- Two steel plates, each 4 mm thick, carry the shaft of a switch mechanism between them. Three of these parts hold the plates parallel; 1,800 a year.
- Distance between the plates' inner faces: 41.2 mm. Levers run in between with gaps of 0.2 mm.
- Each plate has an 8.4 mm hole at each place, in line with the other.
- One plate is fixed to the frame. The other hangs on these parts alone and passes up to 120 N sideways through each when the switch is worked.
- The plates must come apart for service, from either side.
- Indoors, dry.

What matters here is length and square ends, because the levers have only 0.2 mm to spare. Both come straight off a lathe, so the pillar is a plain turned length of bright free-cutting bar, zinc plated, 16 mm across and 41.2 long.

It is tapped M8 right through. One pass of the tap serves both ends, and either plate can be unscrewed without the other. An M8 x 16 screw through a 4 mm plate has 12 mm of thread in the pillar.

The 16 mm diameter leaves a seat 3.8 mm wide around the plate's hole, which keeps the plate square when the screw is tight. Strength is no issue: 120 N at half the length gives 120 × 20.6 / 377 = 7 MPa.

CAD program (build123d, mm):

```python
"""Pillar."""

from build123d import *

GAP = 0.2
PAN_X = 201
FRAME_T = 4
DRIVER_T = 6
SLIDE_T = 3
CRANK_T = 4
ARM_T = 5
STRUT_T = 3
COLLAR_T = 8.4
DRIVER_X = PAN_X - COLLAR_T - DRIVER_T - GAP
SLIDE_X = DRIVER_X - SLIDE_T - GAP
CRANK_X = (SLIDE_X - CRANK_T - GAP, SLIDE_X - 2 * (CRANK_T + GAP) - 2 * (STRUT_T + GAP))
ARM_X = CRANK_X[1] - ARM_T - GAP
INNER_X = ARM_X - 3 - FRAME_T - 2 * GAP
SPAN = PAN_X - INNER_X - FRAME_T
PILLAR_D = 16
CUT = Mode.SUBTRACT
bore = 8
outside = PILLAR_D
length = SPAN

with BuildPart() as ring:
    with BuildSketch():
        Circle(outside / 2)
        Circle(bore / 2, mode=CUT)
    extrude(amount=length)

result = ring.part
```
